When the lid of a small drone is shut, something on it must press the 168 g battery into its seat with about 5 N, so that it can't rattle or climb off its plug, without loading the lid's latch much more than that. The lid's flat underside is then 121.2 mm above the feet and the battery's flat top 119.8 mm. A vent 8 mm across on the battery, centred 15 mm to the left of the body axis and 2.1 mm behind it, must stay open; 20,000 a year.

The gap is 1.4 mm, and the heights of lid and battery vary a little, so the force should change slowly with travel. Soft foam 2 mm thick does that: it is squeezed by 0.6 mm, or 30 %.

The area sets the force. At 14 × 11 mm, about 150 mm², 5 N is 33 kPa, which a soft foam should give at that squeeze; the grade has to be confirmed by test. Against 168 g, 5 N holds the battery down up to 5 / 0.168 = 30 m/s², about three times its weight.

The pad sits on the body axis with its 11 mm side across, so its edge stays 5.5 mm from the vent. It is die-cut from self-adhesive sheet and stuck to the lid, so it lifts away when the lid opens. The corners are rounded by 2 mm.

The model, in CadQuery:

```python
"""Battery pad, not yet squeezed. The z axis is the body axis and x points forward; z = 0 is the pad's lower face, not the feet, and the face at z = 2 is stuck to the lid."""

import cadquery as cq

BATTERY_PAD = (14, 11, 2)  # soft foam, about 5 N when squeezed by 0.6

foam = (
    cq.Workplane("XY")
    .box(*BATTERY_PAD, centered=(True, True, False))
    .edges("|Z")
    .fillet(2)
)

result = foam
```
